This part locks a sawhorse's sliding post at the chosen height, carrying 980 N downward. Measured inward from the outer face of the outer head plate, it crosses that 2 mm plate, the post from 2.4 to 27.4 mm with 1 mm walls, and the inner plate from 30.8 to 32.8 mm, all with 8.5 mm holes. It is put in and pulled out by hand from the inner side. It must not slide out when the sawhorse is carried: the inner hole has a keyway 3.2 mm wide, reaching 6.8 mm from the axis, 120° round from straight down. A tether ring of 1.2 mm wire must hang from it. Outdoors, gloves likely; 120,000 a year.

An 8 mm rod in S235 fits the holes with 0.5 mm of play. The inner plate takes 490 N, 4.9 mm from the post's wall, which bends the rod to 48 MPa.

To use the keyway, the rod has a 2.5 mm cross hole for a spring pin as a lug. It sits 29.1 mm from the datum, in the gap between post and inner plate. The hole lies in the plane of the handle, so the lug hangs with the handle, away from the keyway. Even here the stress is only 56 MPa.

The handle is the rod itself, cranked 25° with a 30 mm straight tail. Its weight helps to keep it down, and it gives a gloved hand leverage to turn the lug into the keyway. The bend's 16 mm radius is twice the diameter, so the rod doesn't crack, and it starts 7 mm clear of the inner plate.

The tip passes the outer plate by 4 mm, with a 1 mm chamfer to find the holes. A 3 mm eye, 5 mm from the tail's end, takes the ring. The rod is cropped, bent, drilled and zinc plated.

The part in FreeCAD (millimetres):

```python
"""Pin."""

import FreeCAD as App
import Part
from FreeCAD import Vector
from math import cos, radians, sin

TUBE = 25
SHEET = 2
PLAY = 0.8  # post in its guides
HALF_GAP = (TUBE + PLAY) / 2
PIN_D = 8
PIN_TIP = 4  # beyond the outer plate
PIN_NECK, PIN_TAIL, PIN_CRANK, PIN_R = 10, 30, 25, 16
PIN_SHANK = 2 * (HALF_GAP + SHEET) + PIN_TIP + PIN_NECK
PIN_EYE, EYE_FROM_END, PIN_CHAMFER = 3, 5, 1
LUG_D = 2.5
BOSS_H = 3
LUG_ROOM = BOSS_H + PLAY / 2
LUG_AT = PIN_TIP + SHEET + HALF_GAP + (TUBE + LUG_ROOM) / 2


def pin_tail(back):
    """The point (x, z) on the pin's axis so far from its cranked end; the pin's tip is the origin."""
    a, run = radians(PIN_CRANK), PIN_TAIL - back
    return PIN_SHANK + PIN_R * sin(a) + run * cos(a), -PIN_R * (1 - cos(a)) - run * sin(a)


shank = Part.makeCylinder(PIN_D / 2, PIN_SHANK, Vector(0, 0, 0), Vector(1, 0, 0))

section = Part.Face(Part.Wire(Part.makeCircle(PIN_D / 2, Vector(PIN_SHANK, 0, 0), Vector(1, 0, 0))))
bend = section.revolve(Vector(PIN_SHANK, 0, -PIN_R), Vector(0, 1, 0), PIN_CRANK)

x, z = pin_tail(PIN_TAIL)
along = Vector(cos(radians(PIN_CRANK)), 0, -sin(radians(PIN_CRANK)))
tail = Part.makeCylinder(PIN_D / 2, PIN_TAIL, Vector(x, 0, z), along)

x, z = pin_tail(EYE_FROM_END)
eye = Part.makeCylinder(PIN_EYE / 2, 2 * PIN_D, Vector(x, -PIN_D, z), Vector(0, 1, 0))
lug_hole = Part.makeCylinder(LUG_D / 2, 2 * PIN_D, Vector(LUG_AT, 0, -PIN_D))

pin = shank.multiFuse([bend, tail]).removeSplitter()
ends = [face for face in pin.Faces if isinstance(face.Surface, Part.Plane)]
pin = pin.makeChamfer(PIN_CHAMFER, [edge for face in ends for edge in face.Edges])
pin = pin.cut(eye).cut(lug_hole)

result = pin
Part.show(result)
```
